The electronics box on a rover, 194 × 140 mm outside, is open at the top and at the rear end; its lid also has to carry the computer, so that both lift out together. From the centre of the box's rim, the computer's four M3 threads lie at 11 and 81 mm to the rear and 40 mm to each side, and its top is 10 mm below the rim. Its rear end, with sockets in it, stands 24 mm out of the box's open end. It weighs 0.48 kg and sees jolts of 3 g. Screw posts stand at ±90 and ±63.5 mm. A lidar lead enters through a 16 mm grommet, 10 mm to the rear and 12 mm left. Two aerials with 6 mm studs stand upright, one 86 mm forward and 25 mm right, one 22 mm forward and 80 mm left. It works in rain; two are needed a year.

Rain decides the edge: a skirt hangs 8 mm down outside the box, so water drips clear of the joint. The lid is a PETG print, made on its upper rim, with support under the whole plate, which lies 12 mm above the bed, and under the rear sill and the ear.

The computer pulls with 0.48 × 9.81 × 3 = 14 N. It hangs on four 9 mm pillars, 10 mm long, which set its height. The plate is only 3 mm thick; a rim 12 mm high around the top stiffens it.

That rim makes a tray, so it must drain. Two openings in front and one in the right side lie level with the tray's floor, and the rear end is cut down to a 4 mm sill. The screw heads, one aerial's foot and the lidar lead's split grommet stand on this wet floor, so they are bedded in silicone sealant, which also fills the grommet's slit.

The computer ends 121 mm behind the box's centre. A lid that fitted closely round the box would end at 99.7 mm and leave 21 mm with the sockets bare, under the drip of the rear skirt. So plate, rim and skirt reach 50 mm further to the rear, to 149.7 mm, which is 29 mm past the computer.

One aerial stands on the plate. The other lies outside the box, so it gets a small ear on the left skirt, 4 mm thick and level with the skirt's lower part. The corner holes are 3.8 mm, free for the screws into the posts.

The part in FreeCAD (millimetres):

```python
"""Computer lid."""

import FreeCAD as App
import Part
from FreeCAD import Vector

CLEAR = {2: 2.4, 2.5: 2.9, 3: 3.4, 4: 4.5, 5: 5.5, 6: 6.6, 8: 9}
BOX_WALL = 2.4
LID_T = 4
GROMMETS = {"Lid grommet": (24, LID_T + BOX_WALL, {-4: 5, 5: 3}), "Lidar grommet": (16, 3, {0: 6})}  # hole, wall, place and diameter of each lead
CASE, CASE_LID, CASE_SKIRT = (194, 140, 83), 15, 8
CASE_EAVE = 50  # keeps rain off the computer's rear sockets
CASE_POSTS = [(x, y) for x in (-90, 90) for y in (-63.5, 63.5)]
ROUTER_X = 56
COMPUTER = (130, 104, 23)
COMPUTER_Z = 50
UNIT_SCREWS = [(x, y) for x in (-45, 25) for y in (-40, 40)]
AERIALS, LIDAR_LEAD = [(-22, -80, -4), (-86, 25, 3)], (10, -12)
UP, DOWN = Vector(0, 0, 1), Vector(0, 0, -1)


def block(x0, x1, y0, y1, z0, z1, corner=0):
    """A box between two corners, its upright edges rounded."""
    box = Part.makeBox(x1 - x0, y1 - y0, z1 - z0, Vector(x0, y0, z0))
    if corner:
        box = box.makeFillet(corner, [e for e in box.Edges if e.BoundBox.ZLength > 1])
    return box


def cylinders(points, way, d, length):
    return [Part.makeCylinder(d / 2, length, Vector(*point), way) for point in points]


def scuppers(end, side, wall, floor):
    """Rain leaves through the front and the right wall, level with the floor"""
    slots = [block(-end, wall - end, y - 5, y + 5, floor, floor + 3) for y in (-52, 52)]
    slots.append(block(65, 75, side - wall, side, floor, floor + 3))
    return slots


x, y = CASE[0] / 2 + 0.3, CASE[1] / 2 + 0.3
rear = x + CASE_EAVE
hang = CASE[2] - COMPUTER_Z - COMPUTER[2]

lid = block(-x - 2.4, rear + 2.4, -y - 2.4, y + 2.4, -CASE_SKIRT, CASE_LID, 5)
lid = lid.cut(block(-x, rear, -y, y, -CASE_SKIRT, 0, 3))
lid = lid.cut(block(2 - x, rear - 2, 2 - y, y - 2, 3, CASE_LID, 3))
lid = lid.cut(block(rear - 6, rear + 2.4, 2 - y, y - 2, 7, CASE_LID))  # the tray's rear end is open down to a sill
lid = lid.cut(scuppers(x + 2.4, y + 2.4, 4.4, 3))

ax, ay, az = AERIALS[0]
lid = lid.fuse(block(ax - 9, ax + 9, ay - 8, -y - 1, -CASE_SKIRT, az, 2))
hangers = [(ROUTER_X + a, b, -hang) for a, b in UNIT_SCREWS]
lid = lid.fuse(cylinders(hangers, UP, 9, hang)).removeSplitter()

holes = cylinders(hangers, UP, CLEAR[3], hang + 3)
holes += cylinders([(*post, 0) for post in CASE_POSTS], UP, 3.8, 3)
holes += cylinders(AERIALS, DOWN, 6.5, 4)
holes += cylinders([(*LIDAR_LEAD, 0)], UP, *GROMMETS["Lidar grommet"][:2])

result = lid.cut(holes).removeSplitter()
Part.show(result)
```
